The user pulls this sleeve to release a garden-hose connector; let go, it must lock two pawls against 130 N each, pushing outward. The datum is the rear face of a fixed stop ring, 30.8 mm across and 3 mm long, and measured hoseward from it the locked pawls have a crown of 13 mm radius from 4 to 5.5 mm, with a 40 degree bevel ahead, a loose ring 29 mm across with a 40 degree bevelled edge pushes forward from 5.5 mm with 8 N, and a fixed 31 mm flange stands at 31 mm. A pull of at most 5 mm must let the pawls rise 1.7 mm; they must also be able to rise when an incoming spigot drives them 5.6 mm back and drags the sleeve along. Wet, soapy hands work it, and 100,000 are made a year.

Locking needs a narrow place and release a wide one on both sides of it. I give the sleeve a 29.5 mm bore, which lets the pawls rise 1.75 mm, with one land of 26.2 mm, only 1.2 mm long. At rest the land covers 1 mm of the crowns.

The sleeve ends 27 mm behind the datum, so the flange stops it after 4 mm. That clears the land from resting pawls. It also lets pawls driven 5.6 mm back get 0.6 mm behind the land. There they rise 0.6 mm before they meet the cone behind it; to rise the full 1.7 mm they push the sleeve, which the spring no longer touches, 1.3 mm forward by that cone. Cones of 40 degrees on both sides of the land lead the pawls in again, and the rear one takes the spring's push.

A wider mouth fits over the stop ring and leaves a shoulder to rest on it. ABS is stiffer than polypropylene, so the pawls push the sleeve less out of round.

Six finger scallops on the 34 mm outside are only 1 mm deep, which keeps 1.25 mm of wall. Split mould halves form them.

The model, in OpenSCAD:

```openscad
// Sleeve. Its land locks the pawls. They can lift behind it, to click on, and ahead of it, when it is drawn back.
//
// z runs hoseward; the datum, the stop ring's rear face, lies at z = 5.5 (STOP_END).

$fn = 96;

PLAY = 0.25;
CAM = 40;
STOP_D = 30.8;
STOP_Z = 2.5;
STOP_L = 3;
SLEEVE_D = 34;
SLEEVE_Z = 2.5;
SLEEVE_L = 30;
SCALLOPS = 6;
SCALLOP_R = 18;
SCALLOP_DEPTH = 1;
SCALLOP_Z = 14.5;
LAND_D = 26.2;
LAND_Z = 9.3;
LAND_L = 1.2;
SLEEVE_BORE = 29.5;
LAND_END = LAND_Z + LAND_L;
STOP_END = STOP_Z + STOP_L;
FILLET = 0.8;
eps = 0.01;

end = SLEEVE_Z + SLEEVE_L;
stop_r = STOP_D / 2 + PLAY;
r = SLEEVE_BORE / 2;
cone = (r - LAND_D / 2) / tan(CAM);

module body_profile() {
    translate([0, SLEEVE_Z])
        offset(r = FILLET, $fn = 32)
            offset(delta = -FILLET)
                square([SLEEVE_D / 2, SLEEVE_L]);
}

module bore_profile() {
    polygon([
        [-eps, SLEEVE_Z - eps],
        [stop_r + 0.05, SLEEVE_Z - eps],
        [stop_r + 0.05, SLEEVE_Z],
        [stop_r, STOP_END],
        [r + 0.05, STOP_END],
        [r, LAND_Z - cone],
        [LAND_D / 2, LAND_Z],
        [LAND_D / 2, LAND_END],
        [r, LAND_END + cone],
        [r + 0.2, end],
        [r + 0.2, end + eps],
        [-eps, end + eps]
    ]);
}

module scallop() {
    translate([SLEEVE_D / 2 - SCALLOP_DEPTH + SCALLOP_R, 0, SCALLOP_Z])
        rotate([90, 0, 0])
            cylinder(r = SCALLOP_R, h = SLEEVE_D / 2, center = true, $fn = 192);
}

module sleeve() {
    difference() {
        rotate_extrude()
            difference() {
                body_profile();
                bore_profile();
            }
        for (i = [0 : SCALLOPS - 1])
            rotate([0, 0, i * 360 / SCALLOPS])
                scallop();
    }
}

sleeve();
```
